A wheeled hydraulic power unit of up to 1,400 kg, filled, stands on two of these rails, one along each side. Measured from the cabinet's front face, the front sheet's inner face is at 2 mm and the rear step ends at 1,900 mm; casters carry the frame at 297 and 1,635 mm. The rail's top is level and carries posts centred at 22, 633 and 1,726 mm, while cross members butt against its inner side. A side panel lies flat on its outer side, held by M6 screws at 22, 805 and 1,592 mm, 37.5 mm below the top. The hangar floor is hosed down. We need 120 a year.

I treat the rail as a beam between casters 1,338 mm apart. Half the unit's weight, 7 kN, put wholly at the middle gives 7,000 × 1.338 / 4 = 2,340 N·m. A 75 mm square tube with a 6 mm wall has a section modulus of about 32,000 mm³, so it sees 73 MPa. That is under a third of the yield of S235, and the real load is spread out.

The 6 mm wall also gives an M6 screw six pitches, so the panel needs no nuts inside a closed tube. The three holes lie at mid-height, where bending stress is least. The square section offers flat faces to posts, cross members and panel alike.

The rail is sawn square to 1,898 mm, drilled and tapped in a jig, then welded and powder coated with the frame, with plugs in its three threads to keep the powder out.

The hosed floor calls for drains and a plug. Powder hardly reaches inside, so in a tube with an open rear end and no drain, water would stand on bare steel. The rail has 10 mm drain holes at 100 and at 1,850 mm from the cabinet's front face, both outside the casters, where bending is slight. One rail of each pair is turned over so that its threads face outward, so the drain holes go through both the upper and the lower wall, and the rail drains either way up. The step covers the upper hole at the rear, and what drips into the upper one at the front falls out through the one below. After coating, a plastic plug for a 75 × 75 × 6 mm tube closes the rear end; the front sheet covers the other.

The model, in CadQuery:

```python
"""Side rail."""

import cadquery as cq

T = 2
STEP_END = 1900  # a plastic plug closes this end after coating
WALL = 6
BEAM = (75, 75, WALL)
FRONT_Y = T + 20
SILL_SCREWS = (805, 1592)
DRAIN, DRAINS_Y = 10, (100, 1850)


def tube(section, a, b):
    """Cold-formed hollow section along Y."""
    w, h, wall = section
    lengthwise = cq.Workplane("ZX", origin=(0, a, 0))
    outer = lengthwise.rect(h, w).extrude(b - a).edges("|Y").fillet(2 * wall)
    inner = (
        lengthwise.rect(h - 2 * wall, w - 2 * wall)
        .extrude(b - a)
        .edges("|Y")
        .fillet(wall)
    )
    return outer.cut(inner)


def wall_holes(d, face, ys, wall=WALL):
    """Holes through the wall that lies at this distance along X."""
    return (
        cq.Workplane("YZ", origin=(face + 1, 0, 0))
        .pushPoints([(y, 0) for y in ys])
        .circle(d / 2)
        .extrude(-(wall + 2))
    )


def drain_holes(d, height, ys):
    """Holes through both the upper and the lower wall, as one rail of a pair is turned over."""
    return (
        cq.Workplane("XY", origin=(0, 0, -height / 2 - 1))
        .pushPoints([(0, y) for y in ys])
        .circle(d / 2)
        .extrude(height + 2)
    )


result = (
    tube(BEAM, T, STEP_END)
    .cut(wall_holes(6, 37.5, (FRONT_Y, *SILL_SCREWS)))
    .cut(drain_holes(DRAIN, BEAM[1], DRAINS_Y))
)
```
